A mower's control box needs its outer face and both ends, 200 a year, protected to IP54.

Datum: middle of the outer face's lower edge; x right as seen from outside, y inward, z up.

- The frame's plates stand at x = ±370 and reach z = 74, rising to z = 99 at the inner wall.
- Plugs in the feet of the mower's cage stand at x = ±369, from y = 0 to 38 and z = 34 to 72.
- A separate floor and inner wall close the box at z = 0 and y = 270.
- The lid's soft gasket, 10 mm wide, lies at z = 242, 4 mm inside the outline.
- Two lid hinges at x = ±312: M4 screws 50 apart, z = 232.
- Fan, 92 mm, at (−262, 122): M4 screws on an 82.5 mm square.
- Key switch, 22 mm, at (194, 127).
- Nameplate: M4 screws 110 apart about (292, 127).
- M6 earth screws at (141, 135) and (230, 192).
- Each end: M25 gland at y = 238, z = 130; M20 gland at y = 238, z = 185.

Three sides from one folded sheet leave no seam at the outer corners, where water would get in. I use 1.52 mm DC01, laser cut with all its holes, folded and powder coated.

The wall is 736 mm wide, which leaves 2 mm to the frame and 1 mm to the cage's plugs on each side, and 270 mm deep. Along the top of all three sides a 16 mm rim is folded inward at z = 242. The gasket covers 4 to 14 mm from the outline, so it lies on the rim, but it can't close the corners. The rim also stiffens the long edge that carries the hinges. The three rims are separate flanges that stop short of the corners, so they can be folded. Left open, the corners would miss IP54: each outer corner would have an opening 17.5 × 5 mm and 3 mm high, and each corner at the inner wall one of 16 × 3 mm, through which water and dust pass under the gasket. So steel fillers of these sizes, 3 mm thick, close them, and give the gasket an unbroken seat. They and the slits between the rims are welded tight once the inner wall is in, and ground flush at z = 242 before coating.

The fan gets a 90 mm opening and four 4.5 mm holes. The key switch gets 22.5 mm, the earth screws 6.6 mm, and the glands 25.5 and 20.5 mm. The glands lie well above the frame's plates, so their cables leave freely.

The part in CadQuery (millimetres):

```python
"""Rear box wall."""

import math

import cadquery as cq

SIDES = (-1, 1)  # left, right
ENDS = (-1, 1)  # lower, upper
X, Y, Z = cq.Vector(1, 0, 0), cq.Vector(0, 1, 0), cq.Vector(0, 0, 1)
SHEET = 1.52
CLEAR = {3: 3.4, 4: 4.5, 5: 5.5, 6: 6.6, 8: 9, 10: 11, 12: 13.5, 16: 17.5}
BOX_X = 368
BOX_DEPTH = 270
BOX_HEIGHT = 242
BOX_RIM = 16
HINGE_X = 312
HINGE_AXIS = (-4.5, 245.5)
HINGE_HOLES = (50, 27)
FAN = (-262, 122)
FAN_HOLES = 82.5
NAMEPLATE = (292, 127)
NAMEPLATE_HOLES = 110
KEY_SWITCH = (194, 127)
EARTH_SCREWS = ((141, 135), (230, 192))
SMALL_HOLE = 22.5
GLAND_HOLE = 20.5
MOTOR_GLAND_HOLE = 25.5
MOTOR_GLAND, ENCODER_GLAND = (238, 130), (238, 185)  # y and z in each end of the rear box


def flange(edge_middle, outward, toward, length, leg, thickness, radius):
    """A right-angled flange on a sheet's edge. edge_middle lies on the face that becomes the outside of the bend."""
    outer = radius + thickness
    c = math.sqrt(0.5)
    return (
        cq.Workplane(cq.Plane(edge_middle, outward, outward.cross(toward)))
        .moveTo(0, 0)
        .threePointArc((outer * c, outer - outer * c), (outer, outer))
        .lineTo(outer, leg)
        .lineTo(radius, leg)
        .lineTo(radius, outer)
        .threePointArc((radius * c, outer - radius * c), (0, thickness))
        .close()
        .extrude(length / 2, both=True)
    )


def plate(corners, bottom, thickness):
    """A flat plate with its outline through corners."""
    return cq.Workplane("XY", origin=(0, 0, bottom)).polyline(corners).close().extrude(thickness)


def pair(centre, spacing):
    return [(centre[0] + s * spacing / 2, centre[1]) for s in SIDES]


def four(centre, size):
    return [(centre[0] + s * size[0] / 2, centre[1] + e * size[1] / 2) for s in SIDES for e in ENDS]


def hinge_holes(leaf):
    """Where the screws of the lower (-1) or upper (1) leaves stand."""
    return [p for s in SIDES for p in pair((s * HINGE_X, HINGE_AXIS[1] + leaf * HINGE_HOLES[1] / 2), HINGE_HOLES[0])]


# The outer face and both ends, with a rim for the gasket.
bend = 2 * SHEET
top = BOX_HEIGHT - bend
inside = (
    cq.Workplane("XY", origin=(0, SHEET, 0))
    .box(2 * (BOX_X - SHEET), BOX_DEPTH - SHEET, top, centered=(True, False, False))
    .edges("|Z and <Y")
    .fillet(SHEET)
)
wall = (
    cq.Workplane("XY")
    .box(2 * BOX_X, BOX_DEPTH, top, centered=(True, False, False))
    .edges("|Z and <Y")
    .fillet(bend)
    .cut(inside)
)

wall = wall.union(flange((0, 0, top), Z, Y, 2 * (BOX_X - BOX_RIM - 1.5), BOX_RIM, SHEET, SHEET))
for side in SIDES:
    wall = wall.union(flange((side * BOX_X, BOX_DEPTH / 2 + 1, top), Z, X * -side, BOX_DEPTH - 8, BOX_RIM, SHEET, SHEET))
    edge, rim, end = side * BOX_X, side * (BOX_X - BOX_RIM), side * (BOX_X - BOX_RIM - 1.5)  # the outline, the side rim's free edge, the front rim's end
    # welded in, each filler closes a corner of the rim
    front_filler = (
        plate([(end, 0), (edge, 0), (edge, 5), (end, 5)], top, bend)
        .edges("|Z")
        .edges(cq.selectors.NearestToPointSelector((edge, 0, top + SHEET)))
        .fillet(bend)
    )
    back_filler = plate([(rim, BOX_DEPTH - 3), (edge, BOX_DEPTH - 3), (edge, BOX_DEPTH), (rim, BOX_DEPTH)], top, bend)
    weld = plate([(end, 5), (rim, 5), (rim, BOX_RIM), (end, BOX_RIM)], top + SHEET, SHEET)  # the weld in the slit between two rims
    wall = wall.union(front_filler).union(back_filler).union(weld)

for places, diameter in [
    (hinge_holes(-1), CLEAR[4]),
    ([FAN], 90),
    (four(FAN, (FAN_HOLES, FAN_HOLES)) + pair(NAMEPLATE, NAMEPLATE_HOLES), CLEAR[4]),
    (EARTH_SCREWS, CLEAR[6]),
    ([KEY_SWITCH], SMALL_HOLE),
]:
    wall = wall.cut(cq.Workplane("XZ").pushPoints(places).circle(diameter / 2).extrude(-SHEET))

for place, diameter in [(MOTOR_GLAND, MOTOR_GLAND_HOLE), (ENCODER_GLAND, GLAND_HOLE)]:
    wall = wall.cut(cq.Workplane("YZ").pushPoints([place]).circle(diameter / 2).extrude(BOX_X, both=True))

result = wall
```
